- Stiffens the front wall of a dredging robot's body where a lift bracket pulls on it, and leads that pull into the floor.
- Datum: the corner where the floor's top meets the wall's inner face. The wall rises upright for 79 mm, then leans aft at 19.6° from the vertical. The bend's inside radius is 8 mm.
- The bracket, 10 mm thick, is welded to the wall's outside in the same upright plane, up to 128 mm above the floor.
- Load: with the cylinders at relief and the raised head held fast, 5.4 kN m reaches the wall through four brackets. That is 1.35 kN m here, tipping the wall's top forward.
- Hoses pass 130 mm behind the wall's foot.
- Floods with dirty water.
- 60 a year.

The moment has to leave a thin wall and reach the floor, so a triangular plate stands directly behind the bracket. It is laser-cut from 8 mm S235 and welded along both edges, in the same steel as a plain welded body, and needs no bending.

It rises 126 mm, almost to the bracket's top, and its foot runs 110 mm aft, short of the hoses. Taking the whole pull at the tip gives 1,350/0.126 = 10.7 kN. The worst section lies about 11 mm below the tip, where the plate is 22 mm wide: 118 N m over 634 mm³ is 186 MPa, below the 235 at which S235 yields. At the foot it is 84 MPa.

The front edge follows the wall's lean. Its corner has a radius of 9 mm, so it clears the 8 mm bend and both straights lie close for welding. The tip and the heel end in 10 mm flats, which leave metal for the weld instead of a feather edge.

The model, in FreeCAD:

```python
"""Wall gusset. Behind an inner lift bracket, it leads the head's moment into the floor.

Drawn in the robot's place: the brief's datum corner is at x = -42, z = 300. x points aft, z up, and y = 0 is the middle of the plate's thickness.
"""

import FreeCAD as App
import Part
from FreeCAD import Vector
from math import atan2, cos, degrees, radians, sin, tan

ROOF_Z = 515
CREASE_Z = 380
FLOOR_Z = 290
FRONT_X = -48
WALL_T = 6
FLOOR_T = 10
RIB_T = 8
FRONT_LEAN = degrees(atan2(-FRONT_X, ROOF_Z - CREASE_Z))


def front_wall_at(y, z, depth=0):
    """A point on the sloping front wall, or depth inside it."""
    a = radians(FRONT_LEAN)
    return Vector(-(ROOF_Z - z) * tan(a) + depth * cos(a), y, z - depth * sin(a))


DECK_OF_BODY = FLOOR_Z + FLOOR_T

x, top = FRONT_X + WALL_T, front_wall_at(-RIB_T / 2, 428, WALL_T)
knee = CREASE_Z - WALL_T * tan(radians(FRONT_LEAN / 2))

# The knee is rounded where the upright edge meets the sloping one
y = -RIB_T / 2
lean = radians(FRONT_LEAN)
knee_r = 9
setback = knee_r * tan(lean / 2)
arc_low = Vector(x, y, knee - setback)
arc_mid = Vector(x + knee_r - knee_r * cos(lean / 2), y, knee - setback + knee_r * sin(lean / 2))
arc_high = Vector(x + setback * sin(lean), y, knee + setback * cos(lean))

sides = Part.makePolygon([
    arc_low,
    Vector(x, y, DECK_OF_BODY),
    Vector(x + 110, y, DECK_OF_BODY),
    Vector(x + 110, y, DECK_OF_BODY + 10),
    Vector(top.x + 10, y, top.z),
    top,
    arc_high,
])
rounding = Part.Arc(arc_high, arc_mid, arc_low).toShape()
gusset = Part.Face(Part.Wire(sides.Edges + [rounding])).extrude(Vector(0, RIB_T, 0))

result = gusset
Part.show(result)
```
